- Crumbs that slip under a robot vacuum's roller should be caught behind it and kept within its reach.
- Datum: the floor, directly under the roller's axis; distances rearward and up.
- Roller: 38 mm across, 165 mm long, axis 19 mm up.
- Carrier: the roller's guard, an ABS plate 2.2 mm thick with its underside 3.8 mm up. Its opening for the roller ends 14.4 mm behind the axis, and the plate goes on to 26.5 mm.
- The part must touch the floor over the roller's full length, without scratching it, and never touch the roller.
- The guard rises and falls with the floor. The robot drives both ways at 0.3 m/s.
- The owner pulls the guard off and wipes it; this part must stay on.
- Dust, hair, wet floors.
- 300,000 a year.

Soft TPE bends over joints in the floor and does not scratch. It is moulded straight on to the guard, so there is no strip to fit or lose.

A band 1 mm thick and 5 mm wide lies under the plate, beginning 15.5 mm behind the roller's axis. From its front edge a lip slopes forward and down at about 45° to the floor, 3.8 mm below the plate. It narrows to 1 mm at the tip, which keeps the edge soft. The slope keeps crumbs ahead of it, towards the roller. The tip lies where the roller's surface is already 5 mm up, so they stay apart.

Wiping and pulling would peel a plain bond. Nine studs therefore pass through the plate, 18.3 mm apart, 2 mm across below and 3.2 mm above. They cannot pull out downward, and the middle one also serves as the gate.

The part in build123d (millimetres):

```python
"""Guard lip. Scrapes the floor behind the roller; it is moulded on to the guard and keyed through it.

x runs along the roller, y rearward, z up from the floor; the roller's axis is at y = -16, so the origin lies 16 behind the brief's datum.
"""

from math import dist
from build123d import *

DRAFT = 0.6
ROLLER = (-16, 19)
ROLLER_X = (-85, 80)
HOOD_Z = 6


def poly(points, corner=0):
    face = Face(Wire.make_polygon(points if sum(a[0] * b[1] - a[1] * b[0] for a, b in zip(points, [*points[1:], points[0]])) > 0 else points[::-1]))
    return face.fillet_2d(corner, face.vertices()) if corner else face


def outline(points):
    """A closed profile; an entry of three points is an arc through them."""
    edges, ends = [], [(p[0], p[-1]) if isinstance(p, list) else (p, p) for p in points]
    for k, p in enumerate(points):
        if isinstance(p, list):
            edges.append(Edge.make_three_point_arc(*p))
        if dist(ends[k][1], ends[(k + 1) % len(points)][0]) > 1e-6:
            edges.append(Edge.make_line(ends[k][1], ends[(k + 1) % len(points)][0]))
    return Face(Wire(edges))


def prism(face, z0, z1, draft=DRAFT):
    """The face as drawn at z0, narrowing by the draft toward z1."""
    way = Vector(0, 0, abs(z1 - z0))
    solid = Solid.extrude_taper(face, way, draft) if draft else Solid.extrude(face, way)
    return Pos(0, 0, z0) * (solid if z1 > z0 else solid.mirror(Plane.XY))


def turned(profile, at=(0, 0), start=-90, arc=360):
    """A profile of (radius, z) revolved about an upright axis."""
    return Pos(at[0], at[1]) * Rot(0, 0, start) * Solid.revolve(Plane.XZ * outline(profile), arc, Axis.Z)


def across(face, x0, x1, draft=0):
    """A face in (y, z), extruded along x."""
    return Plane.YZ * prism(face, x0, x1, draft)


GUARD_LOW, LIP_STUDS = 3.8, 9
LIP_SECTION = [(0, 0), (0, -1.2), (-2.6, -GUARD_LOW), (-1.6, -GUARD_LOW), (1.8, -1), (5, -1), (5, 0)]
LIP_AT = (ROLLER[0] + 15.5, GUARD_LOW)


def lip_studs():
    """The lip's studs, which fill countersunk holes in the guard."""
    pitch = (ROLLER_X[1] - ROLLER_X[0]) / LIP_STUDS
    return [turned([(0, GUARD_LOW), (1, GUARD_LOW), (1.6, HOOD_Z), (0, HOOD_Z)], (ROLLER_X[0] + pitch * (k + 0.5), LIP_AT[0] + 2.5)) for k in range(LIP_STUDS)]


with BuildPart() as part:
    add([across(Pos(*LIP_AT) * poly(LIP_SECTION), *ROLLER_X), *lip_studs()])

result = part.part
```
